Behind the rear bearing of a 24,000 rpm spindle, a nut holds the inner ring on the shaft and guards the bearing from the fan's dusty air. Measure rearward from the inner ring's rear face.

- Shaft: ground to 15 mm diameter as far as 3 mm; M15 x 1 from 5 to 15 mm.
- Inner ring: 20.4 mm outside. Only this ring may be pressed.
- The fixed bearing seat surrounds the nut with three bores: 21.6 mm from 2.5 to 4 mm, 26.6 mm to 6.5 mm, and 31.6 mm to its end face at 9 mm.
- Narrow bearings can bring nut and seat 0.75 mm closer along the axis, and a warm housing 0.23 mm more. They must never touch.
- The fan's disc starts at 19 mm.
- Protection IP54, with no rubbing seal.
- Final balance to G2.5 is trimmed on this nut, with the fan off.
- Quantity: 4,000 a year.

The seat shifts along the shaft, so the narrow gap that keeps dust out has to be the radial one. The nut's 21, 26 and 31 mm steps run 0.3 mm inside the seat's bores, and axial movement does not change that. Along the axis I leave 1.2 mm. Bearings and heat can use 0.75 + 0.23 = 0.98 mm, and about 0.2 mm remains for machining errors. A 37 mm slinger overlaps the outermost bore by 2.7 mm a side.

The 21 mm neck reaches through the seat to the bearing. Its end is chamfered to 20 mm, so it presses on the inner ring only.

A plain 15.01 mm bore, 3.5 mm long, centres the nut on the ground shaft, because thread play would upset the balance. The rear face has eight M3 holes for trim screws and four 4 mm holes for a pin spanner. At 14 mm long, the nut ends 5 mm short of the fan.

It is turned from 42CrMo4 in one chucking for pilot, thread, face and steps, then drilled, tapped and blackened.

CAD program (build123d, mm):

```python
"""Rear locknut. It bears on the inner ring at z = 0, and rearward is -z.

REAR_MAZE counts from the housing's rear face, which lies REAR_AT behind the ring's.
"""

from math import cos, radians, sin
from build123d import *

PITCH = {3: 0.5, 4: 0.7, 5: 0.8, 6: 1}  # ISO metric coarse
BREAK = 0.5  # chamfer on turned edges
REAR_BEARING = R_BORE, R_INNER, R_OUTER, R_OD, R_WIDTH = 15, 20.4, 28, 32, 9  # 6002
REAR_AT = 4
PILOT_L, PILOT_PLAY = 3, 0.01
PIN_HOLE, TRIM_DEPTH = (4, 4), 4  # M3
PIN_ANGLES, TRIM_ANGLES = range(0, 360, 90), [a for a in range(0, 360, 30) if a % 90]
REAR_T = 5
REAR_NUT_D, REAR_NUT_L, REAR_SLINGER_D, REAR_PIN_CIRCLE = 21, 14, 37, 25
REAR_MAZE = [(REAR_NUT_D, 0), (26, 0), (26, -REAR_T / 2), (31, -REAR_T / 2), (31, -REAR_T)]  # stepped labyrinth under a slinger
REAR_MAZE_GAP = 1.2  # along the axis; bearings that are under width and a warm housing both close it
REAR_NUT_STEPS = [(REAR_NUT_D - 2 * BREAK, 0), (REAR_NUT_D, -BREAK),
                  *[(d, z - REAR_MAZE_GAP - REAR_AT) for d, z in (*REAR_MAZE, (REAR_SLINGER_D, -REAR_T))]]


def rod(d, start, end, mode=Mode.ADD):
    """A cylinder along z between two heights."""
    with Locations((0, 0, (start + end) / 2)):
        Cylinder(d / 2, abs(end - start), mode=mode)


def turned(outline, mode=Mode.ADD):
    """Revolves an outline of (diameter, z) about z."""
    with BuildSketch(Plane.XZ) as half:
        Polygon(*[(d / 2, z) for d, z in outline], align=None)
    revolve(half.sketch, Axis.Z, mode=mode)


def tapped(d, depth):
    """Blind metric holes, drilled two pitches past the thread."""
    Hole(d / 2, depth)
    Hole((d - PITCH[d]) / 2, depth + 2 * PITCH[d])


def on_circle(d, angles, z):
    return [(d / 2 * cos(radians(a)), d / 2 * sin(radians(a)), z) for a in angles]


steps = REAR_NUT_STEPS
bore = R_BORE
face = -REAR_NUT_L
circle = REAR_PIN_CIRCLE

rim, way = steps[-1][0], face / abs(face)
with BuildPart() as nut:
    turned([(0, 0), *steps, (rim, face - way * BREAK), (rim - 2 * BREAK, face), (0, face)])
    Hole(bore / 2)  # M15 x 1
    rod(bore + PILOT_PLAY, 0, way * (PILOT_L + BREAK), Mode.SUBTRACT)
    with Locations(*on_circle(circle, PIN_ANGLES, face)):
        Hole(PIN_HOLE[0] / 2, PIN_HOLE[1])
    with Locations(*on_circle(circle, TRIM_ANGLES, face)):
        tapped(3, TRIM_DEPTH)

result = nut.part
```
